- Mounts a micro servo, covers its gears, guides and stops its output.
- Datum: middle of the footprint at the base; x toward the lead, z up the shaft, mm.
- Bracket face z 16, 2 mm screws at x ±13.75; 36 long at most.
- Case below: 22.6 x 12, locating lip 20.9 x 10.3 to z 16.5.
- Output gear, x 5.3: diameter 9.7 to z 25, collar 5.9 to z 25.6, journal 5 to z 27.25. Its lug, radius 3.4 to 4.85, 31.3° wide, top z 25.95, points to the lead at centre and must stop at 95° each way.
- Gear pin, x -0.7: diameter 1, top z 26.3. Gears on it: diameter 9.6 to z 20.5, then 3.82 to z 25.2.
- Gear at x 5.3: diameter 10, z 16.9 to 18.1.
- Four 1 mm thread-forming screws from below, x ±9.95, y ±4.65, tips z 18.8.
- Stall 0.165 N m.
- Yearly need: 500,000.

A stall puts 0.165 / 0.0275 = 6 N sideways on each bracket screw and 40 N on the lug's stop. Glass-filled nylon takes both and holds the screws' threads. Moulding gives tabs, housing, bearing and stops in one piece, all drawn along the shaft.

The walls are 0.8 mm, which leaves 10.4 mm inside a 12 mm case for the 10 mm gear. Above the shoulder only the output gear and a slim pinion remain, so the housing shrinks to a drum and a small lobe, about 0.2 mm clear of the teeth.

The journal runs in a 5.1 mm bore, 1.3 mm long with its lead-in, whose lower face also stops the collar. A blind seat in the lobe holds the pin's top, so the pin doesn't stand as a cantilever. Two stops under the drum's roof overlap the lug by 0.65 mm in height. The 2.3 mm tabs are nearly three times the wall, so pockets 1.2 mm deep core them out from below against sink marks.

The model, in CadQuery:

```python
"""Top case."""

import math
import cadquery as cq

LENGTH = 22.6
WIDTH = 12
CORNER = 1
WALL, GEAR_WALL = 0.9, 0.8
ROOF = 1
DRAFT = 0.5
EDGE = 0.15
TAB_Z = 16
SHOULDER_Z = 22.9
TOWER_Z = 27
SPAN = 32
TAB_T = 2.3
TAB_PITCH = 27.5
TAB_HOLE = 2
TAB_SLOT = 1
TAB_POCKET = (2.4, 2.8, 1.2)
TAB_POCKET_Y = 3.5
DRUM_D = 11.6
LOBE_D = 5.7
TOWER_DRAFT = 1
TOWER_EDGE = 0.3
WAIST_R = 0.4
PIP_D, PIP_H = 2.3, 0.15
BEVEL = 1
FIELD_X, FIELD = -6.9, (6.1, 10, 0.15)
DIMPLE_D, DIMPLE_DEPTH, NIB_D = 1.9, 0.3, 0.6
SCREW_INSET = 1.35
SCREW_PITCH = 0.35
SCREW_HOLE, PILOT_D, PILOT_DEPTH = 1.1, 0.85, 5.4
POST_R = 1.3
SCREWS = [(sx * (LENGTH / 2 - SCREW_INSET), sy * (WIDTH / 2 - SCREW_INSET)) for sx in (-1, 1) for sy in (-1, 1)]
STAGES = [
    (0.2, 9, 47, 0.75, 1.21, 4.82, 0.8),
    (0.25, 9, 39, 0.8, 1.52, 5, 1.2),
    (0.4, 7, 23, 0.6, 1.97, 4.8, 2.1),
    (0.4, 7, 23, 0.3, 1.91, 4.85, 4.2),
]
MODULE, PINION, WHEEL, SHIFT, PINION_TIP, WHEEL_TIP, FACE = zip(*STAGES)
CENTRES = [m * (p + w) / 2 for m, p, w in zip(MODULE, PINION, WHEEL)]
OUTPUT_X = 5.3
PIN_X = OUTPUT_X - CENTRES[3]
OUTPUT_Z = 20.8
GEAR_3_TOP = 25.2
END_PLAY = 0.1
CLOSE = 0.04  # locating fits, on the diameter
PASSING = 0.2  # between what must neither rub nor be clamped
LEAD_IN = 0.3
JOURNAL_D = 5
JOURNAL_PLAY = 0.1
BEARING_D, BEARING_Z = 6.4, 25.7
COLLAR_D = 5.9
TRAVEL, OVERRUN = 90, 5  # degrees each way, commanded and on to the stops
LUG_ANGLE, STOP_ANGLE = 2 * 360 / WHEEL[3], 25
ROOM_L, ROOM_W = LENGTH - 2 * WALL, WIDTH - 2 * WALL
CEILING_Z, TOWER_CEILING_Z = SHOULDER_Z - ROOF, TOWER_Z - GEAR_WALL
DRUM_BORE, LOBE_BORE = 10.1, 4.2
PIN_D, PIN_L, PIN_Z = 1, 14, 12.3
PIN_BOSS_D = 2.4
ROOT_R = 0.25


def level(z, x=0):
    return cq.Workplane("XY", origin=(x, 0, z))


def polar(radius, degrees):
    return radius * math.cos(math.radians(degrees)), radius * math.sin(math.radians(degrees))


def edges_at(body, z):
    """The level edges at that height."""
    return body.edges(cq.selectors.BoxSelector((-SPAN, -SPAN, z - 0.01), (SPAN, SPAN, z + 0.01), boundingbox=True))


def rounded(length, width, radius):
    return cq.Sketch().rect(length, width).vertices().fillet(radius)


def cone(x, y, z, bottom_r, top_r, height):
    return cq.Solid.makeCone(bottom_r, top_r, height, cq.Vector(x, y, z))


def sector(plane, inner, outer, start, end):
    middle = (start + end) / 2
    return (
        plane.moveTo(*polar(inner, start))
        .lineTo(*polar(outer, start))
        .threePointArc(polar(outer, middle), polar(outer, end))
        .lineTo(*polar(inner, end))
        .threePointArc(polar(inner, middle), polar(inner, start))
        .close()
    )


def room_outline(inset=0):
    """The inside of the case, between its walls and its four screw posts."""
    radius = POST_R + inset
    reach = 2 * SCREW_INSET
    corners = [(x + math.copysign(reach, x), y + math.copysign(reach, y)) for x, y in SCREWS]
    post_x = LENGTH / 2 - SCREW_INSET - radius + 0.01
    post_y = WIDTH / 2 - SCREW_INSET - radius + 0.01
    return (
        cq.Sketch()
        .rect(ROOM_L - 2 * inset, ROOM_W - 2 * inset)
        .push(corners)
        .rect(2 * (reach + radius), 2 * (reach + radius), mode="s")
        .reset()
        .vertices(cq.selectors.BoxSelector((-post_x, -post_y, -1), (post_x, post_y, 1)))
        .fillet(radius)
    )


def keyhole(plane, drum, lobe):
    """The drum round the output and the lobe round the gear pin, blended at the waist."""
    to_drum, to_lobe = drum / 2 + WAIST_R, lobe / 2 + WAIST_R
    along = (CENTRES[3] ** 2 + to_lobe**2 - to_drum**2) / (2 * CENTRES[3])
    waist = cq.Vector(PIN_X + along, math.sqrt(to_lobe**2 - along**2), 0)
    on_drum = waist + (cq.Vector(OUTPUT_X, 0, 0) - waist) * (WAIST_R / to_drum)
    on_lobe = waist + (cq.Vector(PIN_X, 0, 0) - waist) * (WAIST_R / to_lobe)
    middle = waist + ((on_drum + on_lobe) * 0.5 - waist).normalized() * WAIST_R
    return (
        plane.moveTo(on_drum.x, -on_drum.y)
        .threePointArc((OUTPUT_X + drum / 2, 0), (on_drum.x, on_drum.y))
        .threePointArc((middle.x, middle.y), (on_lobe.x, on_lobe.y))
        .threePointArc((PIN_X - lobe / 2, 0), (on_lobe.x, -on_lobe.y))
        .threePointArc((middle.x, -middle.y), (on_drum.x, -on_drum.y))
        .close()
    )


stop_z = OUTPUT_Z + FACE[3] + END_PLAY + PASSING
stop_from = TRAVEL + OVERRUN + LUG_ANGLE / 2

# Tabs, and the gear housing with its bevelled end
case = level(TAB_Z).placeSketch(rounded(SPAN, WIDTH, CORNER)).extrude(TAB_T, taper=DRAFT)
case = case.faces(">Z").edges().fillet(EDGE)
housing = level(TAB_Z).placeSketch(rounded(LENGTH, WIDTH, CORNER)).extrude(SHOULDER_Z - TAB_Z, taper=DRAFT)
case = case.union(housing).faces(">Z").edges().fillet(EDGE)
case = case.cut(
    cq.Workplane("XZ", origin=(-LENGTH / 2, 0, SHOULDER_Z))
    .polyline([(BEVEL + 1, 1), (-1, 1), (-1, -BEVEL - 1)])
    .close()
    .extrude(WIDTH, both=True)
)

# Keyhole tower, with a pip over the gear pin
tower = keyhole(level(SHOULDER_Z - EDGE), DRUM_D, LOBE_D).extrude(TOWER_Z - SHOULDER_Z + EDGE, taper=TOWER_DRAFT)
case = case.union(tower).faces(">Z").edges().fillet(TOWER_EDGE)
case = case.union(cq.Workplane(obj=cone(PIN_X, 0, TOWER_Z, PIP_D / 2, (PIP_D - PIP_H) / 2, PIP_H)))

# Label field and its dimple, which is only a mark: the gate lies at the end of a tab
field_z = SHOULDER_Z - FIELD[2]
dimple_z = field_z - DIMPLE_DEPTH
case = (
    case.cut(level(field_z, FIELD_X).placeSketch(rounded(*FIELD[:2], 2 * EDGE)).extrude(FIELD[2]))
    .cut(cq.Workplane(obj=cone(FIELD_X, 0, dimple_z, DIMPLE_D / 2 - EDGE, DIMPLE_D / 2, DIMPLE_DEPTH)))
    .union(cq.Workplane(obj=cone(FIELD_X, 0, dimple_z, NIB_D / 2, NIB_D / 3, DIMPLE_DEPTH - 0.1)))
)

# Slotted holes, and pockets under the tabs
case = case.cut(level(TAB_Z).rarray(TAB_PITCH, 1, 2, 1).circle(TAB_HOLE / 2).extrude(TAB_T))
case = case.cut(level(TAB_Z).rarray(SPAN, 1, 2, 1).rect(SPAN - TAB_PITCH, TAB_SLOT).extrude(TAB_T))
pocket = (
    level(TAB_Z + TAB_POCKET[2])
    .workplane(invert=True)
    .placeSketch(rounded(*TAB_POCKET[:2], WALL / 2))
    .extrude(TAB_POCKET[2], taper=-TOWER_DRAFT)
)
for x in (-TAB_PITCH / 2, TAB_PITCH / 2):
    for y in (-TAB_POCKET_Y, TAB_POCKET_Y):
        case = case.cut(pocket.translate((x, y, 0)))

# Gear room
case = case.cut(level(TAB_Z).placeSketch(room_outline(GEAR_WALL - WALL)).extrude(CEILING_Z - TAB_Z, taper=DRAFT))
case = edges_at(case, CEILING_Z).fillet(ROOT_R)
case = case.cut(
    keyhole(level(CEILING_Z - LEAD_IN), DRUM_BORE, LOBE_BORE).extrude(
        TOWER_CEILING_Z - CEILING_Z + LEAD_IN, taper=DRAFT
    )
)
case = edges_at(case, TOWER_CEILING_Z).fillet(ROOT_R)
case = case.union(
    cq.Workplane("XZ", origin=(GEAR_WALL - LENGTH / 2, 0, CEILING_Z))
    .polyline([(0, 0), (0, -BEVEL / 2), (BEVEL / 2, 0)])
    .close()
    .extrude(WIDTH / 2 - GEAR_WALL, both=True)
)
backing = FIELD[2] + DIMPLE_DEPTH
case = case.union(
    cq.Workplane(obj=cone(FIELD_X, 0, CEILING_Z - backing, DIMPLE_D / 2, DIMPLE_D / 2 + WALL / 2, backing))
)

# Two stops for the output's lug
for start in (stop_from, -stop_from - STOP_ANGLE):
    stop = sector(
        level(stop_z, OUTPUT_X), COLLAR_D / 2 + PASSING, DRUM_BORE / 2 + EDGE, start, start + STOP_ANGLE
    )
    case = case.union(stop.extrude(TOWER_CEILING_Z - stop_z))

# Bearing of the output, and the seat of the gear pin
bearing_r = (JOURNAL_D + JOURNAL_PLAY) / 2
case = (
    case.union(level(BEARING_Z, OUTPUT_X).circle(BEARING_D / 2).extrude(TOWER_CEILING_Z - BEARING_Z))
    .cut(level(BEARING_Z, OUTPUT_X).circle(bearing_r).extrude(TOWER_Z - BEARING_Z))
    .cut(cq.Workplane(obj=cone(OUTPUT_X, 0, BEARING_Z, bearing_r + EDGE, bearing_r, LEAD_IN)))
)
seat_z = GEAR_3_TOP + END_PLAY
seat_r = (PIN_D + CLOSE) / 2
case = (
    case.union(level(seat_z, PIN_X).circle(PIN_BOSS_D / 2).extrude(TOWER_CEILING_Z - seat_z))
    .cut(level(seat_z, PIN_X).circle(seat_r).extrude(PIN_Z + PIN_L + EDGE - seat_z))
    .cut(cq.Workplane(obj=cone(PIN_X, 0, seat_z, seat_r + LEAD_IN / 2, seat_r, LEAD_IN)))
)

# Pilot holes, in which the case screws form their threads
case = case.cut(level(TAB_Z).pushPoints(SCREWS).circle(PILOT_D / 2).extrude(PILOT_DEPTH))
for x, y in SCREWS:
    case = case.cut(cq.Workplane(obj=cone(x, y, TAB_Z, SCREW_HOLE / 2, PILOT_D / 2, SCREW_PITCH)))

result = case
```
